An operator looking through a microscope turns this knob by feel to move a slide 0.4 mm a turn, and must be able to place it within a few microns; turning takes an estimated 30 mN m. It goes on a 4 mm journal and stops against a circlip; outward from that stop face the journal is 5.5 mm long, with a flat 1.6 mm from the axis over its last 4.5 mm for an M3 x 4 set screw, while behind the face lie the 0.4 mm circlip, 8.2 mm across, an 8 mm washer and, 1.8 mm back, a fixed block. A foil disc, 21.9 mm across and 0.3 mm thick, closes the front, the steel platen is 22.2 mm below the axis, and 300 a year are wanted for clean-room use with isopropanol wiping.

Fine setting by feel asks for a large rim, and the platen limits it. At 24.8 mm diameter the rim moves 78 mm a turn, so one micron at the slide is 78 / 400 = 0.195 mm under the finger. The estimated 30 mN m needs 30 / 12.4 = 2.4 N. Almost 10 mm stays free above the platen for a fingertip.

The knob is turned from 6061-T6 bar and clear anodised. Its grip is a straight knurl of 81 teeth, 0.62 mm deep, cut with a hob. The edges are chamfered behind and rounded in front.

A recess in the back, 9.5 mm across and 0.5 mm deep, clears the circlip, so that the knob stops on it and stays off the block. The set screw bears on the journal's flat, 2.7 mm from the stop face. Its hole is threaded only inside a radius of 8 mm, which leaves 6 mm of thread for a 4 mm screw. The front recess sinks the foil disc 0.5 mm below the rim.

CAD program (FreeCAD, mm):

```python
"""X knob."""

import math
import FreeCAD as App
import Part
from FreeCAD import Vector

LEAD_IN = 0.3  # chamfer at the mouth of a seat and at a shaft's end
BED_PLATE_T = 0.91
JOURNAL_D = 4
WASHER_T = 0.5
PTFE_T = 0.8
PTFE_ROOM = 9.5
CIRCLIP_T = 0.4
BLOCK_T = 13
BLOCK_RECESS = 5  # for the collar, its springs and two washers
BUSH_PROUD = 0.1  # of the aluminium round it, so that the thrust is taken on bronze
BLOCK_FACE = BED_PLATE_T + BLOCK_T
RECESS_FLOOR = BED_PLATE_T + BLOCK_RECESS
BUSH_END, BUSH_FACE = RECESS_FLOOR - BUSH_PROUD, BLOCK_FACE + BUSH_PROUD
PTFE_SEATS = (BUSH_END - PTFE_T, BUSH_FACE)
WASHER_SEATS = (PTFE_SEATS[0] - WASHER_T, PTFE_SEATS[1] + PTFE_T)
KNOB_SEAT = WASHER_SEATS[1] + WASHER_T + CIRCLIP_T  # the groove's outer flank; the knob goes on up to the circlip
KNOB_SCREW_AT = 18.4
X_KNOB = (24.8, 10.7, 0.5, 0.7)  # d, length, recess, rounding
KNOB_CHAMFER = 0.6
KNURL_MODULE, KNURL_DEPTH, KNURL_CREST, KNURL_ROOT = 0.3, 0.62, 0.22, 0.13
CREST_CLEAR = 0.05  # the turned edges run out this far over the crests
KNOB_TAPPED, KNOB_SCREW_HOLE = 8, 3.2  # the radius to which the set screw has thread, and the hole beyond it
DISC_D, DISC_RECESS = 22.2, 0.8

DOWN = Vector(0, 0, -1)


def about(size, middle=0):
    return middle - size / 2, middle + size / 2


def bore(mouth, inward, d, depth):
    return Part.makeCylinder(d / 2, depth, mouth, inward)


def knurl_teeth(d):
    return round(d / KNURL_MODULE) - 2


def knurl_outline(d):
    """The crests and roots of a straight knurl."""
    step = 180 / knurl_teeth(d)
    lands = [(d / 2, KNURL_CREST), (d / 2 - KNURL_DEPTH, KNURL_ROOT)] * knurl_teeth(d)
    return [
        App.Rotation(Vector(0, 0, 1), k * step).multVec(Vector(r, y, 0))
        for k, (r, land) in enumerate(lands)
        for y in about(land)
    ]


def knob(d, length, recess, rounding):
    """The face that stops on the circlip lies on z = 0."""
    r, top = d / 2 + CREST_CLEAR, length - recess

    points = knurl_outline(d)
    knurl = Part.Face(Part.makePolygon(points + points[:1])).extrude(Vector(0, 0, length))
    knurl.translate(Vector(0, 0, -recess))

    sides = Part.makePolygon([
        Vector(r - rounding, 0, top),
        Vector(0, 0, top),
        Vector(0, 0, -recess),
        Vector(r - KNOB_CHAMFER, 0, -recess),
        Vector(r, 0, KNOB_CHAMFER - recess),
        Vector(r, 0, top - rounding),
    ])
    inset = rounding * (1 - math.sqrt(0.5))
    corner = Part.Arc(
        Vector(r, 0, top - rounding),
        Vector(r - inset, 0, top - inset),
        Vector(r - rounding, 0, top),
    ).toShape()
    outline = Part.Face(Part.Wire(sides.Edges + [corner]))
    turned = outline.revolve(Vector(0, 0, 0), Vector(0, 0, 1), 360)
    part = knurl.common(turned).removeSplitter()

    mouth, inward = Vector(r, 0, KNOB_SCREW_AT - KNOB_SEAT), Vector(-1, 0, 0)
    for tool in (
        bore(Vector(0, 0, top), DOWN, DISC_D, DISC_RECESS),
        bore(Vector(0, 0, top), DOWN, JOURNAL_D, length),
        bore(Vector(0, 0, 0), DOWN, PTFE_ROOM, recess),
        Part.makeCone(JOURNAL_D / 2 + LEAD_IN, JOURNAL_D / 2, LEAD_IN),
        bore(mouth, inward, 3, r),
        bore(mouth, inward, KNOB_SCREW_HOLE, r - KNOB_TAPPED),
    ):
        part = part.cut(tool)
    return part.removeSplitter()


result = knob(*X_KNOB)
Part.show(result)
```
